Seal a vacuum oven's chamber against the flat glass in its door. Sizes run outward from the chamber's inner wall and forward from its rim.

- Rim: 3 mm wall, edges rounded R1, round a mouth 415 × 345 mm with R25 corners. It stands 17 mm proud of the cabinet's front frame; cover the 3 mm gap between them.
- Springs hold the glass 8 mm in front of the rim with 190 N. Vacuum then presses it to 5 mm with 14.5 kN. Seal in both positions.
- Nitrogen at about 15 mbar over atmosphere must escape past the seal.
- Retainers on the frame hold down what lies 11 to 17 mm outward, 5 mm under them.
- The glass's clamps begin 13 mm outward and come within 2 mm of the rim's plane.
- Trays 407 mm wide pass through the mouth.
- 200 °C, water and ethanol vapour, alcohol wiping; one run each working day.
- 1,000 a year, replaceable by hand.

Two very different forces have to be sealed, so the section has two heights. A thin lip, 10 mm high, is pressed down 2 mm by the springs. Under vacuum the glass comes down on a 7 mm pad and squeezes it to 5 mm, at about 14,500 / (1,490 × 5) = 1.9 MPa.

The lip opens outward. The atmosphere gets behind it and presses it on the glass, while nitrogen from inside pushes it away and escapes.

A groove 14.5 mm deep and 2.4 mm wide grips the 3 mm wall. Its inner leg tapers from 2.8 to 0.9 mm, so trays ride over it, and leaves 410 mm for them.

Silicone stands the heat but grows with it: a free 415 mm side would lengthen by 415 × 0.00025 × 160 K = 17 mm. A foot 5.2 mm thick therefore lies under the retainers, pinched by 0.2 mm.

The gasket is compression moulded as one closed ring, without a joint to leak, and post-cured.

The model, in build123d:

```python
"""Door gasket. Its groove grips the rim and follows its round edges; the inner leg tapers, so that shelves ride over it. The retainers hold its foot.
The lip seals under the springs alone; under vacuum the glass comes down on the pad."""

from build123d import *

CHAMBER_W = 415
CHAMBER_H = 345
CHAMBER_R = 25
WALL, RIM_Y, RIM_R = 3, -17, 1  # the rim is milled flat and its edges rounded after welding
GASKET_IN, GASKET_OUT, GASKET_SKIRT, GASKET_PAD, GASKET_LIP = 2.5, 10, 2, 7, 10  # the springs press the lip down by 2; 14.5 kN of vacuum squeezes the pad by 2
GASKET_PINCH, GASKET_LEAD_IN, GASKET_EDGE = 0.3, (0.3, 1.5), 1.2  # on each side of the rim; at the groove's mouth; the inner leg's thin end
GASKET_GROOVE, GASKET_FOOT, GASKET_FOOT_T = 14.5, 17, 5.2  # the groove's depth; a foot, cooler than the rim, lies on the front frame
UP = (0, 0, 1)
LEFT = (-1, 0, 0)
RIGHT = (1, 0, 0)
FRONT = (0, -1, 0)
BACK = (0, 1, 0)


def at(x, y, z, toward=UP, across=None):
    """A place whose z points toward; on a wall its x lies to the right of someone who faces it, and its y upward."""
    return Location(Plane((x, y, z), across or {BACK: LEFT, LEFT: FRONT, RIGHT: BACK}.get(toward, RIGHT), toward))


def row(middle, pitch, count=2):
    return [middle + pitch * (k - (count - 1) / 2) for k in range(count)]


root, lip_root, instep = -GASKET_GROOVE, WALL + GASKET_IN, RIM_Y + GASKET_FOOT_T
(inner, outer), flare, grip = row(WALL / 2, WALL - 2 * GASKET_PINCH), GASKET_LEAD_IN[0], root + GASKET_LEAD_IN[1]
with BuildPart() as gasket:
    with BuildSketch(mode=Mode.PRIVATE) as mouth:
        RectangleRounded(CHAMBER_W, CHAMBER_H, CHAMBER_R)
    with BuildSketch(Plane(at(CHAMBER_W / 2, 0, 0, FRONT))) as section:
        Polygon(
            (-GASKET_IN, 0), (-GASKET_EDGE, root), (-flare, root), (inner, grip), (inner, 0), (outer, 0), (outer, grip), (WALL + flare, root), (GASKET_OUT, root),
            (GASKET_OUT + 1, RIM_Y), (GASKET_FOOT, RIM_Y), (GASKET_FOOT, instep), (GASKET_OUT, instep),
            (GASKET_OUT, GASKET_SKIRT), (lip_root, GASKET_SKIRT + 1), (lip_root, GASKET_PAD - 1.5), (GASKET_OUT, GASKET_LIP - 1),
            (GASKET_OUT - 0.5, GASKET_LIP), (WALL + 1, GASKET_PAD), (1.5 - GASKET_IN, GASKET_PAD), (-GASKET_IN, GASKET_PAD - 1.5),
            align=None,
        )
        fillet(section.vertices().sort_by_distance((WALL / 2, 0))[:2], RIM_R)
    sweep(path=mouth.wire())

result = gasket.part
```
